- Joins a gearbox shaft to a wheel axle, end to end, and holds the two in line. The gearbox is free to shift until they are locked together.
- Datum: the gearbox's mounting face, distances outward along the shaft.
- Gearbox shaft: 14 mm, ends at 28 mm. Axle stub: 14 mm, from 29 to 53 mm, then a 25 mm shoulder.
- Each has a 5 x 5 x 22 mm round-ended key that stands 2 mm out of the shaft, centred at 16 and 41 mm.
- The gearbox's pilot ends at 3 mm. Up to 8 mm the surrounding bore is 30 mm.
- A hex key can reach in from one side between 8 and 39 mm.
- Torque 26 N m, 39 at peak, both ways, at 39 rpm. Neither shaft may creep lengthwise.
- Condensation, -25 °C.
- 40 a year.

Alignment comes first, so one 14 mm H7 bore runs right through and is reamed in one go. Both shafts then share a line, and the loose gearbox follows the axle.

The collar is 48 mm long, from 4 to 52 mm, which covers both keys and stays 1 mm off the pilot and the shoulder. Its 28 mm outside leaves 1 mm all round in the 30 mm bore. One keyway, broached 2.3 mm deep from end to end, serves both keys and leaves 4.7 mm of wall.

At 39 N m a key presses with 39/0.007 = 5.6 kN. On 17 x 2 mm of flat flank that is 164 MPa, which stainless 303 bears. It also stands the damp.

Two M6 threads, 7 mm either side of the middle and a quarter turn from the keyway, take set screws, one on each shaft. They lie at 21 and 35 mm, within reach of the hex key.

The model, in FreeCAD:

```python
"""Collar. z = 0 is its middle, 28 mm out from the gearbox's mounting face, and z runs outward."""

import FreeCAD as App
import Part
from FreeCAD import Vector

SHAFT_D = 14
COLLAR_D = 28
COLLAR_L = 48
COLLAR_SCREW = 7
SHAFT_KEY = (5, 22, 3, 2.3)


def rod(d, z0, z1):
    """A cylinder along Z."""
    return Part.makeCylinder(d / 2, z1 - z0, Vector(0, 0, z0))


def keyway(key, bore, z0, z1):
    """A broached keyway on the +x side of a bore."""
    return Part.makeBox(bore / 2 + key[3], key[0], z1 - z0, Vector(0, -key[0] / 2, z0))


collar = rod(COLLAR_D, -COLLAR_L / 2, COLLAR_L / 2)
collar = collar.cut(rod(SHAFT_D, -COLLAR_L / 2, COLLAR_L / 2))
collar = collar.makeChamfer(0.5, [e for e in collar.Edges if isinstance(e.Curve, Part.Circle)])
collar = collar.cut(keyway(SHAFT_KEY, SHAFT_D, -COLLAR_L / 2, COLLAR_L / 2))
for z in (COLLAR_SCREW, -COLLAR_SCREW):
    screw = rod(6, 0, COLLAR_D / 2 + 1)  # M6 for the set screws
    screw.Placement = App.Placement(Vector(0, 0, z), App.Rotation(Vector(1, 0, 0), -90)) * screw.Placement
    collar = collar.cut(screw)

result = collar
Part.show(result)
```
